- The moving jaw of an adjustable wrench for nuts up to 25.4 mm; a worm drives it along a guideway in the frame.
- Datum: x back from the throat, y down from the fixed jaw's face, wrench shut.
- Guideway: 7.5 mm bore along y on x 9.75; a 4.6 mm slot joins it to the flat throat face at x 0. The slot's upper end slopes up and back at 50° and clears a 4.5 mm web up to y −3.2 at x 0.
- The frame's corner between throat and fixed jaw is bevelled from x 0, y 5.5 to x −3.7, y 0, with 2.5 mm radii at both ends.
- Worm: axis x 17, from y 17.6 to 31.5; outside 13.5 mm, root 8.5 mm; one right-hand start, pitch 3.5 mm, lead angle 5.8°, groove 0.8 mm wide at its floor, flanks 40° included.
- The worm's upper end must stop the jaw just past 25.4 mm.
- Fixed jaw: 23.5 mm deep, 11.6 mm thick at the throat, thinning 4.5° a side toward the tip.
- A scale on the frame's cheek starts at y 11 and needs a pointer.
- Load: 5,800 N opening the jaws, at x −14.7; proof is half more.
- Greasy, dusty use; 50,000 a year at low cost.

The nut pushes 26 mm away from the rack, so the jaw tilts: its heel presses on the throat face and its slide pulls against the slot's lips. The web is therefore 4.5 mm thick and its edge runs on up through the slide's nose, so that the slide bears where the web backs it. The notch at the face's root is shallow, with a 2.2 mm radius, to keep the web strong.

The slide is 7.4 mm round. Ten gaps at 3.5 mm pitch are cut straight across it at 5.8°, to match the worm. A tooth is 2.7 × 7.4 mm at its root, so one alone would see 290 MPa in shear. The slide's nose stays uncut and meets the worm's end at 25.9 mm of opening.

I forge it in C45 near its shape and broach slide, web and shoulders in one stroke, so that they stay in line. Then it is hardened. The cheeks are ground to match the fixed jaw, and a small triangle marks the scale.

CAD program (CadQuery, mm):

```python
"""Sliding jaw, drawn shut. Y runs up from the fixed jaw's face, so the brief's y is -Y here. Z = 0 is midway between the cheeks."""

from math import pi, radians, tan
import cadquery as cq

jaw_depth, tip_lean, tip_run = 23.5, 1.4, 8
cheek_z, cheek_angle = 5.8, 4.5  # half thickness at the throat, and taper toward the tips
die_draft, edge_r, ridge_r, cheek_stock = 7, 2, 4, 0.5
jaw_plan = [(-25.5, 2.2, 2.5), (-25.5, -1.5, 2.5), (-15, -12.6, 38), (2, -20, 3), (4.5, -25.5, 3), (14.5, -25.5, 3),
            (14.5, 9.8, 3), (8.5, 13.8, 3), (-2.5, -0.4, 3), (-6, 2, 3)]
jaw_ridge_x, slide_side, root_r = 1.5, [(6, 5, 3), (20, 5, 0)], 1
bore_x, bore_d, slot_w, play = 9.75, 7.5, 4.6, 0.1  # slot and running play
worm_x = 17
scale_y = -11
pointer_corners, pointer_floor = [(-1, 0), (-3.5, 0.8), (-3.5, -0.8)], (-2.9, 0, -0.6)
worm_d = 13.5
worm_root_d = 8.5
pitch = 3.5
flank_angle = 20
thread_depth, flank_slope = (worm_d - worm_root_d) / 2, tan(radians(flank_angle))
lead_slope = pitch / (pi * (worm_d - thread_depth))
shoulder_x, jaw_bevel, notch, notch_r = -play, (5, 8), (-3.2, -3), 2.2  # the notch is kept shallow for the web's strength
slide_nose = (10, 14)  # the web's edge runs on through the slide, which so bears only where the web backs it
rack_root, rack_tip, gap_floor, gap_r = 10, 12.5, 0.8, 0.3  # the teeth lie at the worm's lead angle
last_gap, gaps = 7, 10
slide_d, web_t = bore_d - play, slot_w - play
jaw_corners = [(-jaw_depth - tip_lean, -tip_run), (-jaw_depth, 0), (-jaw_bevel[0], 0), (*notch, notch_r), slide_nose]


def rack_corners(back):
    """What is cut from the slide, out to x = back: the gaps and the tips between them. The tail ends in a gap, the nose stays whole."""
    def on_flank(k, side, x, r=0):
        return x, last_gap - k * pitch + side * (gap_floor / 2 + (x - rack_root) * flank_slope), r

    corners = [(back, -30), (rack_root, -30)]
    for k in range(gaps - 1, 0, -1):
        corners += [on_flank(k, 1, rack_root, gap_r), on_flank(k, 1, rack_tip), on_flank(k - 1, -1, rack_tip), on_flank(k - 1, -1, rack_root, gap_r)]
    return [*corners, on_flank(0, 1, rack_root, gap_r), on_flank(0, 1, back)]


def cheek(x):
    """Half thickness over the ground cheeks."""
    return cheek_z + x * tan(radians(cheek_angle))


def outline(corners, plane="XY"):
    """A closed wire through corners (x, y[, radius]), ready to extrude."""
    points = [cq.Vector(*c[:2]) for c in corners]
    face = cq.Face.makeFromWires(cq.Wire.makePolygon(points, close=True))
    for point, corner in zip(points, corners):
        if corner[2:] and corner[2] > 0:
            vertex = min(face.Vertices(), key=lambda v: (v.Center() - point).Length)
            face = face.fillet2D(corner[2], [vertex])
    sketch = cq.Workplane(plane)
    return sketch.newObject([face.outerWire().moved(sketch.plane.location)]).toPending()


def forging(plan, ridge, behind, stock=cheek_stock):
    """A drop forging parted on Z = 0. From the side, its cheeks rise to the ridge, and the corners behind follow."""
    crown = [(-30, cheek(-30) + stock), (ridge, cheek(ridge) + stock, ridge_r), *behind]
    above = outline([*crown, (crown[-1][0], 9), (crown[0][0], 9)], "XZ").extrude(80, both=True)
    half = outline(plan).extrude(8, taper=die_draft).cut(above)
    rim = half.faces().filter(lambda f: abs(f.normalAt().z) < 0.5)
    half = rim.edges().filter(lambda e: e.BoundingBox().zmin > 1).fillet(edge_r)
    return half.mirror("XY", union=True)


def jaw_forging():
    """The bevel and the web beside it are forged to size. The rest of the web, the shoulders and the slide are left solid here;
    the real die shapes them too, with 1 mm of stock for the broach."""
    lean = (cheek_z - web_t / 2) * tan(radians(die_draft))
    run = (jaw_bevel[0] + shoulder_x) / jaw_bevel[1]
    # what the die sinks beside the web, along the bevel
    across = cq.Plane((lean - jaw_bevel[0], 0, web_t / 2), (1, run, 0), (run, -1, 0))
    sunk = outline([(0, 0, root_r), (5, 0), (5, 5), (-5 * tan(radians(die_draft)), 5)], across).extrude(11, both=True)
    return forging(jaw_plan, jaw_ridge_x, slide_side).cut(sunk).cut(sunk.mirror("XY"))


# ground cheeks
cheeks = (
    cq.Workplane("XZ")
    .polyline([(-30, -cheek(-30)), (20, -cheek(20)), (20, cheek(20)), (-30, cheek(-30))])
    .close()
    .extrude(40, both=True)
)

# shoulders, web and round slide
shoulders = cq.Workplane("XZ", origin=(shoulder_x, 0, 0))
broach = (
    shoulders.rect(20, 16, centered=(False, True)).extrude(30, both=True)
    .cut(cq.Workplane("XZ", origin=(shoulder_x, 0, 0)).rect(bore_x, web_t, centered=(False, True)).extrude(30, both=True))
    .cut(cq.Workplane("XZ", origin=(bore_x, 0, 0)).circle(slide_d / 2).extrude(30, both=True))
)

# rack
lead = cq.Vector(0, lead_slope, 1)
rack_face = cq.Face.makeFromWires(outline(rack_corners(worm_x)).val())
rack = cq.Solid.extrudeLinear(rack_face.translate(lead * -5), lead * 10)

# tip, face, notch and the web's edge
edge = outline([*jaw_corners, (-30, slide_nose[1]), (-30, -tip_run)]).extrude(8, both=True)

# pointer
rise = tan(radians(cheek_angle))
on_cheek = cq.Plane((0, scale_y, cheek_z), (1, 0, rise), (-rise, 0, 1))
points = [on_cheek.toWorldCoords(p) for p in [*pointer_corners, pointer_floor]]
sides = [cq.Face.makeFromWires(cq.Wire.makePolygon(points[:i] + points[i + 1:], close=True)) for i in range(4)]
pointer = cq.Solid.makeSolid(cq.Shell.makeShell(sides))

result = (
    jaw_forging()
    .intersect(cheeks)
    .cut(broach)
    .cut(cq.Workplane(obj=rack))
    .cut(edge)
    .cut(cq.Workplane(obj=pointer))
)
```
